If a turntable's azimuth drive runs away, this part hits a soft pad and ends the travel. It hangs from the turning disc. Heights are measured down from the disc's underside.
- Disc: aluminium, 12 thick. A fixed ring lies 1 mm above it, so nothing may stand out on top.
- Pad: Ø48, fixed, on the same 82 mm radius, from 3 to 25 down. Its steel foot, Ø36, begins at 25 and must never be touched.
- Contact has to come between 154° and 160° either way from the position opposite the pad.
- A readhead and its bracket keep the space inside radius 70, and a fixed circuit board the space outside radius 94.
- Sideways force at the stop: 2.3 kN, rare.
- 40 a year.

Contact angle fixes the diameter. With Ø20 against Ø48 the centres are 34 mm apart at contact, which on an 82 mm radius is 24°, so the stop comes at 156°. A round lug meets the pad alike from both sides and is a quick turning job in C45.

It is 25.5 long, 3.5 of it sunk in a close seat in the disc. It then reaches 22 down, overlapping the pad by 19 and staying 3 above the steel foot.

One M6 screw goes up through the lug into the disc, its head 17.5 deep in an 11 mm counterbore. The seat takes the sideways push, so the screw takes no shear. The force acts about 12.5 below the disc: 29 N m, or some 37 MPa at the root. From the seat's floor the lever is 16, so tipping over the lug's edge pulls the screw with up to 3.7 kN, well within an M6.

CAD program (FreeCAD, mm):

```python
"""Stop lug. z = 0 is the end sunk in the disc, 3.5 above the disc's underside, and z points down."""

import FreeCAD as App
import Part
from FreeCAD import Vector

BOND = 0.05  # play in the disc's seat, on diameter
LEAD = 0.5  # chamfer of the free end
BREAK = 0.3  # broken edge
CLEARANCE = {2.5: 2.9, 3: 3.4, 4: 4.5, 5: 5.5, 6: 6.6}  # ISO 273 medium
COUNTERBORE = {3: 6, 4: 8, 5: 9.5, 6: 11}
LUG_D = 20
LUG_L = 25.5
LUG_FLOOR = 8


def rim(shape, z):
    """The edges of a shape that are centred at height z."""
    return [e for e in shape.Edges if abs(e.CenterOfMass.z - z) < 1e-4]


def make_stop_lug():  # sunk in its seat, so that its screw takes no shear
    lug = Part.makeCylinder((LUG_D - BOND) / 2, LUG_L)
    lug = lug.makeChamfer(BREAK, rim(lug, 0))
    lug = lug.makeChamfer(LEAD, rim(lug, LUG_L))
    lug = lug.cut(Part.makeCylinder(CLEARANCE[6] / 2, LUG_L))
    return lug.cut(Part.makeCylinder(COUNTERBORE[6] / 2, LUG_L - LUG_FLOOR, Vector(0, 0, LUG_FLOOR)))


result = make_stop_lug()
Part.show(result)
```
